- Function: turn a quadcopter's rotor at 1/6.67 of its motor's speed, and pass the rotor's lift to a bearing.
- Heights in mm from the arm's mid-plane, radii from the rotor axis.
- Pinion: nylon, 9 teeth, module 0.3, 20°, profile shift +0.35, axis at 10.38, from −10.7 to −8.3.
- Shaft: steel, with a knurled end 1.6 across, from −10.2 to −4.8, where it steps up to 1.97.
- Lower bush: 4 across, lower face at −4.5. Lift pulls the gear up against it; the rotor should keep a little end play.
- Room: radius 9.5, floor at −10.55. The motor's bearing boss, radius 1.4 about the pinion's axis, hangs down to −8.2, or −8.45 when the motor settles.
- Duty: 5.7 mN m and 0.52 N of lift at 7,000 rpm, without lubrication.
- Volume: 200,000 a year.

The ratio gives 60 teeth. A shift of −0.35 balances the pinion's, so the 10.38 mm between axes leaves 0.03 mm over the standard distance. Tooth force is 5.7 / 9 = 0.63 N, light enough for plastic. Acetal runs dry against the nylon pinion and is injection moulded through a pin gate on the flat face.

The teeth are 1.6 mm wide and stay within the pinion's length, also when lift raises the gear. Their tips reach radius 9.2 and so pass 0.2 mm under the motor's boss. A 0.7 mm chamfer on their upper ends leaves 0.24 mm there with the gear raised and the motor settled.

A 1 mm web with six holes joins the rim to a 4 mm hub. The hub rises to −4.8, takes the lift against the bush, and leaves 0.3 mm of end play. Its 1.55 mm bore presses onto the knurl over about 5 mm, with a countersink to start it.

The part in build123d (millimetres):

```python
"""Spur gear. A webbed wheel whose hub takes the rotor's lift to the lower bush"""

import math
from build123d import *

DRAFT = 0.6
MODULE, PINION_TEETH, GEAR_TEETH, SHIFT, BACKLASH = 0.3, 9, 60, 0.35, 0.08
GRIP = 0.05
GEAR_Z = (-10.2, -8.6)
GEAR_HUB_D = 4
GEAR_RIM_R = 7.6
GEAR_CHAMFER = 0.7  # the teeth's upper ends pass under the motor's bearing boss when lift raises the wheel
BUSH_ZS = (-4.5, 9.5)
END_PLAY = 0.3
GEAR_SEAT_D = 1.6
GEAR_SHOULDER = BUSH_ZS[0] - END_PLAY


def pin(d, z0, z1, at=(0, 0), draft=DRAFT):
    """A round pin or hole, d across at z0, that narrows by its draft toward z1."""
    plane = Plane((*at, z0), x_dir=(1, 0, 0), z_dir=(0, 0, z1 - z0))
    if not draft:
        return Solid.make_cylinder(d / 2, abs(z1 - z0), plane)
    return Solid.make_cone(d / 2, d / 2 - abs(z1 - z0) * math.tan(math.radians(draft)), abs(z1 - z0), plane)


def spur(teeth, shift):
    """An involute outline, pressure angle 20 degrees, with a tooth on +x."""
    pressure = math.radians(20)
    pitch = MODULE * teeth / 2
    base, root, tip = pitch * math.cos(pressure), pitch - MODULE * (1.25 - shift), pitch + MODULE * (1 + shift)
    involute = lambda angle: math.tan(angle) - angle
    thick = MODULE * (math.pi / 2 + 2 * shift * math.tan(pressure)) - BACKLASH * teeth / (PINION_TEETH + GEAR_TEETH)
    half = lambda r: thick / 2 / pitch + involute(pressure) - involute(math.acos(min(base / r, 1)))
    start = max(base, root)
    with BuildSketch() as outline:
        with BuildLine():
            for k in range(teeth):
                at = lambda r, side, n=k: Vector(r, 0).rotate(Axis.Z, math.degrees(2 * math.pi * n / teeth + side * half(r)))
                for side in (-1, 1):
                    ThreePointArc(at(start, side), at((2 * start + tip) / 3, side), at(tip, side))
                    if root < base:
                        Line(at(root, side), at(start, side))
                Line(at(tip, -1), at(tip, 1))
                Line(at(root, 1), at(root, -1, k + 1))
        make_face()
    return outline.sketch


low, high = GEAR_Z
tip = MODULE * (GEAR_TEETH / 2 + 1 - SHIFT)
with BuildPart() as gear:
    with BuildSketch(Plane.XY.offset(low)):
        add(spur(GEAR_TEETH, -SHIFT), rotation=180 / GEAR_TEETH)
    extrude(amount=high - low)
    with BuildSketch(Plane.XZ):
        Polygon((tip - GEAR_CHAMFER, high), (tip + GEAR_CHAMFER, high - 2 * GEAR_CHAMFER), (tip + GEAR_CHAMFER, high), align=None)
    revolve(axis=Axis.Z, mode=Mode.SUBTRACT)
    add(pin(2 * GEAR_RIM_R, high, low + 1, draft=2), mode=Mode.SUBTRACT)
    add(pin(GEAR_HUB_D, low + 1, GEAR_SHOULDER))
    with Locations((0, 0, GEAR_SHOULDER)):
        CounterSinkHole((GEAR_SEAT_D - GRIP) / 2, GEAR_SEAT_D / 2 + 0.08, 8)
        with PolarLocations(4.8, 6, 30):
            Hole(1.4)

result = gear.part
```
